- This is the first thing a driverless warehouse vehicle touches when it runs into someone. It has to give way, trip a switch and spring back.
- Datum: the line through its fixing screws. Two brackets hold its ends from outside, with inner faces 590 mm apart at the screws and opening 6 degrees a side toward the front.
- Each bracket takes two M5 screws, 76 and 128 mm above the floor.
- A switch plunger bears on its inside at each side, about 135 mm ahead of the datum, with 3 N. It must be held in at rest and let out by 3.5 mm when the front is pushed.
- Near the floor, hard parts of the vehicle reach 263 mm ahead of the datum. Higher up, the steel stem of its steering handle reaches 383 mm, at about 560 mm above the floor. The vehicle needs up to 290 mm to stop from 70 m/min.
- Flat indoor floor; 300 a year.

The stopping distance sets the length, and it counts from the handle's stem, which someone who stands upright would meet first. The nose stands 701 mm ahead of the screws, which leaves 701 - 383 = 318 mm before the stem reaches the leg. That is enough if the switch trips within the 318 - 290 = 28 mm left over.

Near the floor the band can fold back 701 - 4 - 263 = 434 mm. For that alone a nose at 585 mm would do, but the stem would then meet the leg after 585 - 383 = 202 mm, at least 88 mm before the vehicle has stopped. The band can't grow much longer: with the steering hard left, the wheel that feels along the pallet passes 19 mm from it.

A single hoop serves as both spring and trigger: pushing the nose in bows the legs outward, off the plungers. Polypropylene suits this because it bends far without breaking. At 4 mm thick, a fold of 80 mm radius strains it by 2/80 = 2.5%. It does creep, so the switches must be adjustable.

The strip is 120 mm high and starts 27 mm above the floor. It is laser-cut with four 5.5 mm holes, then bent hot over a form: legs of 1430 mm radius and a nose of about 285. The form bends the nose further than it sits, so that the fitted legs press inward on the plungers. By beam theory a leg moves 1 mm at the plunger for about 6.3 mm at the nose, so the trip takes some 3.5 x 6.3 = 22 mm. The trip travel has to be tested; it may be 28 mm at most.

CAD program (CadQuery, mm):

```python
"""Bumper band, drawn as it sits when fitted; the form bends each half of the nose 20 degrees further.

x runs forward from the vehicle's rear axle, with the fixing screws at x = 687, and y to the left from its middle. z = 0 is the band's lower edge, 27 mm above the floor.
"""

import math
import cadquery as cq

CLEAR = {3: 3.4, 4: 4.5, 5: 5.5, 6: 6.6, 8: 9, 10: 11, 12: 13.5, 16: 17.5}  # ISO 273, medium
HALF_WIDTH = 354
SKIRT_T = 6
SKIRT_KINK_X = 532
SKIRT_ANGLE = 23
BAND_H, BAND_T, BAND_Z = 120, 4, 27
BAND_FLARE, BAND_LEG, BAND_SIDE_R, BAND_TURN_IN, BAND_FLAT = 6, 84, 1430, 10, 6  # the side radius puts the nose 701 ahead of the screws
BUMPER_BRACKET_T = 6
BUMPER_BRACKET_U = (58, 131)
BAND_START, BAND_SCREW_U, BAND_SCREW_Z = 10, 36, (76, 128)


def sin(angle):
    return math.sin(math.radians(angle))


def cos(angle):
    return math.cos(math.radians(angle))


def tan(angle):
    return math.tan(math.radians(angle))


def polar(centre, radius, angle):
    return centre[0] + radius * cos(angle), centre[1] + radius * sin(angle)


def place(origin, angle, x, y):
    """The point x along this angle and y to its left."""
    return polar(polar(origin, x, angle), y, angle + 90)


SKIRT = (SKIRT_KINK_X, -HALF_WIDTH)  # on the vehicle's right side plate, where it turns inward
BAND = place(SKIRT, SKIRT_ANGLE, BUMPER_BRACKET_U[1], SKIRT_T)  # on the right bumper bracket's free leg


def band_line():
    """The right half of the band's outer face, from its end to the middle: points and the band's direction there."""
    start = place(BAND, -BAND_FLARE, BAND_START, BUMPER_BRACKET_T)
    side = BAND_SIDE_R * tan((BAND_FLARE + BAND_TURN_IN) / 2)
    corner = polar(start, BAND_LEG + side, -BAND_FLARE)
    shoulder = polar(corner, side + BAND_FLAT, BAND_TURN_IN)
    nose_r = -shoulder[1] / cos(BAND_TURN_IN)
    tip = polar(shoulder, nose_r * tan(45 - BAND_TURN_IN / 2), BAND_TURN_IN)
    nose_r -= BAND_FLAT / 2 / tan(45 - BAND_TURN_IN / 2)
    nose = (round(nose_r - BAND_T) + BAND_T) * tan(45 - BAND_TURN_IN / 2)
    return [
        (start, -BAND_FLARE),
        (polar(corner, -side, -BAND_FLARE), -BAND_FLARE),
        (polar(corner, side, BAND_TURN_IN), BAND_TURN_IN),
        (polar(tip, -nose, BAND_TURN_IN), BAND_TURN_IN),
        (polar(tip, nose, 90), 90),
        ((tip[0], 0), 90),
    ]


line = band_line()
outer = [p for p, angle in line]
inner = [polar(p, BAND_T, angle + 90) for p, angle in line]

half = (
    cq.Workplane("XY")
    .moveTo(*outer[0])
    .lineTo(*outer[1])
    .tangentArcPoint(outer[2], relative=False)
    .lineTo(*outer[3])
    .tangentArcPoint(outer[4], relative=False)
    .lineTo(*outer[5])
    .lineTo(*inner[5])
    .lineTo(*inner[4])
    .tangentArcPoint(inner[3], relative=False)
    .lineTo(*inner[2])
    .tangentArcPoint(inner[1], relative=False)
    .lineTo(*inner[0])
    .close()
    .extrude(BAND_H)
)

leg = cq.Plane(
    origin=(*BAND, -BAND_Z),
    xDir=(cos(BAND_FLARE), -sin(BAND_FLARE), 0),
    normal=(-sin(BAND_FLARE), -cos(BAND_FLARE), 0),
)
screws = (
    cq.Workplane(leg)
    .pushPoints([(BAND_SCREW_U, z) for z in BAND_SCREW_Z])
    .circle(CLEAR[5] / 2)
    .extrude(15, both=True)
)

result = half.cut(screws).mirror("XZ", union=True)
```
